The encoder of a servo motor sits behind the rear shield and needs a sealed wall round it, which also carries the feedback socket. Measure from the shield's rear face on the axis, z to the rear.

- Spigots of shield and lid, each 87.96 mm across and 6 mm long with an O-ring, enter the two ends.
- Four M4 screws, 75 mm long, run from the lid into the shield on a 97 mm circle at 45 degrees. The lid is 3 mm thick, and the screws need at least 10 mm of thread in the shield.
- Encoder, coupling and wires fill 84 mm across and reach z 59.
- The socket looks sideways at z 41: tail 17.6 mm across, gasket 27 mm square, four M2.5 x 8 screws on a 19.8 mm square, through a 2.5 mm flange and a 0.8 mm gasket.
- Stay within 60 mm of the axis.
- IP65, 105 C; 6,000 a year.

Everything except the socket's holes and the bore's lead-ins runs straight from end to end, so an extrusion in 6063 gives the shape and needs no draft; the bore alone must then be turned to size. It is sawn to 61 mm, which clears the wires by 2 mm and leaves the screws 75 - 61 - 3 = 11 mm of thread.

The bore is 88 mm with a lead-in at each end, so the O-rings are not cut. As extruded it would stray by some tenths of a millimetre and carry die lines along the axis, past the O-rings, while the spigots have only 0.04 mm of play. So it is extruded at 86 mm and turned to 88 H8 after sawing, together with the lead-ins. The wall is 3 mm. Four outside ribs hold 4.5 mm screw passages, which stay outside the sealed bore with 2.2 mm of metal between.

The socket gets a flat 51 mm from the axis. It is 30 mm wide with 1.5 mm corner radii, which leaves exactly the gasket's 27 mm. At the M2.5 holes the metal is 8.1 mm thick and the drill goes 7.1 mm deep, so the holes stay blind and cannot leak.

CAD program (build123d, mm):

```python
"""Cover tube. z = 0 is the shield's rear face; sizes that end in _AT count from the motor's flange face, 232 mm ahead of it."""

from math import cos, radians, sin, tan
from build123d import *

LEAD_IN = 0.5
PITCH = {2.5: 0.45, 3: 0.5, 4: 0.7, 5: 0.8, 6: 1, 10: 1.5}
CLEARANCE = {2.5: 2.9, 3: 3.4, 4: 4.5, 5: 5.5, 6: 6.6}
DRILL_POINT = 140
REAR_FACE_AT = 232
COVER_D = 94
COVER_BORE = 88
COVER_END_AT = 293
COVER_L = COVER_END_AT - REAR_FACE_AT
COVER_PCD = 97
COVER_RIB_R = 4.2
SOCKET_PITCH = 19.8
SOCKET_HOLE = 18
SOCKET_AT, SOCKET_FLAT_R, SOCKET_FLAT_W, SOCKET_THREAD = 273, 51, 30, 5.8  # the flat looks along +x


def polar(radius, angle):
    return radius * cos(radians(angle)), radius * sin(radians(angle))


def bolt_circle(pcd, count, start=0):
    return [polar(pcd / 2, start + k * 360 / count) for k in range(count)]


def corners(x, y):
    return [(x, y), (-x, y), (-x, -y), (x, -y)]


COVER_HOLES = bolt_circle(COVER_PCD, 4, 45)
SOCKET_HOLES = corners(SOCKET_PITCH / 2, SOCKET_PITCH / 2)
SOCKET_FLAT = Plane((SOCKET_FLAT_R, 0, SOCKET_AT - REAR_FACE_AT), x_dir=(0, 0, 1), z_dir=(1, 0, 0))


def outline(points, plane=Plane.XY):
    """A closed sketch through (x, y) or (x, y, corner radius)."""
    area = sum(a[0] * b[1] - a[1] * b[0] for a, b in zip(points, points[1:] + points[:1]))
    with BuildSketch(plane) as sketch:
        Polygon(*[p[:2] for p in (points if area > 0 else points[::-1])], align=None)
        for radius in sorted({p[2] for p in points if len(p) > 2}):
            spots = [Vector(p[:2]) for p in points if p[2:] == (radius,)]
            fillet([v for v in sketch.vertices() if any((Vector(v) - s).length < 0.001 for s in spots)], radius)
    return sketch.sketch


def half_section(points):
    """The section of a round piece, through (radius, z)."""
    return outline(points, Plane.XZ)


def point_length(d):
    return d / 2 / tan(radians(DRILL_POINT / 2))


def tap_drill(size):
    return size - PITCH[size]


def drill_depth(size, thread):
    """Depth to the drill's tip under a blind thread."""
    return thread + 2 * PITCH[size] + point_length(tap_drill(size))


def blind_hole(d, depth, pilot, tip):
    """A hole down from z = 0, over its pilot hole and the drill's point."""
    with BuildPart() as hole:
        revolve(half_section([(0, 0), (d / 2, 0), (d / 2, -depth), (pilot / 2, -depth),
                              (pilot / 2, point_length(pilot) - tip), (0, -tip)]), Axis.Z)
    return hole.part


def tapped_hole(size, thread):
    return blind_hole(size, thread, tap_drill(size), drill_depth(size, thread))


def cover_outline():
    with BuildSketch() as sketch:
        Circle(COVER_D / 2)
        with PolarLocations(COVER_PCD / 2 - COVER_RIB_R, 4, 45):
            SlotCenterToCenter(2 * COVER_RIB_R, 2 * COVER_RIB_R)
        RectangleRounded(SOCKET_FLAT_R, SOCKET_FLAT_W, 1.5, align=(Align.MIN, Align.CENTER))
        fillet([v for v in sketch.vertices() if abs(Vector(v).length - COVER_D / 2) < 0.01 and abs(v.Y) > 1], 1.5)
    return sketch.sketch


def cover_bore():
    r = COVER_BORE / 2
    return [(r + LEAD_IN, COVER_L), (r, COVER_L - 1.2), (r, 1.2), (r + LEAD_IN, 0)]


with BuildPart() as tube:
    extrude(cover_outline(), COVER_L)
    revolve(half_section([(0, COVER_L), *cover_bore(), (0, 0)]), Axis.Z, mode=Mode.SUBTRACT)
    with Locations(COVER_HOLES):
        Hole(CLEARANCE[4] / 2)
    with Locations(SOCKET_FLAT):
        Hole(SOCKET_HOLE / 2, 15)
        with Locations(SOCKET_HOLES):
            add(tapped_hole(2.5, SOCKET_THREAD), mode=Mode.SUBTRACT)

result = tube.part
```
